A tapered valve plug is held in its glass barrel by a nut on its tail. Between them we need a part that carries the nut's pull to the glass, yet stops the plug's turning from unwinding the nut.

Measure from the barrel's end face, outward positive. The face is flat from its 8.5 mm bore out to 12.6 mm. The tail comes through the middle: 8 mm in diameter, with two flats 6 mm apart along its full length. Its thread starts at +2.5 mm, and this part should run on plain tail. On the outer side sits a rubber ring of 8 mm bore and 2 mm cord, which presses with 40 N, or 120 N when the nut is overtightened.

The part slides on dry glass at every turn of the valve, at 0 to 110 °C and with solvent about. We use 3,000 a year.

The sliding has to happen against the glass, so the part must be locked to the tail. I give it a hole of 8.3 mm with two flats 6.3 mm apart, which leaves 0.15 mm a side. Washer, rubber ring and nut then turn together.

PTFE slides dry on glass and resists the solvent. The blank is turned and parted from rod and the hole is milled. Its corners have a 1.1 mm radius, so a 2 mm cutter can make them, and they still clear the edges of the tail's flats.

At 2.5 mm thick it uses all the plain tail outside the glass. At 14 mm outside, with 0.3 mm chamfers, it covers both the glass face and the 12 mm rubber ring. The glass carries the load on about 68 mm²: 0.6 MPa at 40 N and 1.8 MPa at 120 N.

CAD program (OpenSCAD, mm):

```openscad
// Washer. Turns with the plug and slides on the glass, so that the nut stays set.

$fn = 96;

TAIL_D = 8;
FLAT = 3;  // from the axis; two flats key the washer
WASHER_D = 14;
WASHER_T = 2.5;
WASHER_EDGE = 0.3;
WASHER_PLAY = 0.15;  // its hole with two flats
WASHER_CORNER = 1.1;

eps = 0.01;

module hole() {
    translate([0, 0, -eps])
        linear_extrude(WASHER_T + 2 * eps)
            offset(r = WASHER_CORNER)
                offset(delta = -WASHER_CORNER)
                    intersection() {
                        circle(r = TAIL_D / 2 + WASHER_PLAY);
                        square([2 * (FLAT + WASHER_PLAY), WASHER_D], center = true);
                    }
}

module washer() {
    difference() {
        hull() {
            cylinder(d = WASHER_D - 2 * WASHER_EDGE, h = WASHER_T);
            translate([0, 0, WASHER_EDGE])
                cylinder(d = WASHER_D, h = WASHER_T - 2 * WASHER_EDGE);
        }
        hole();
    }
}

washer();
```
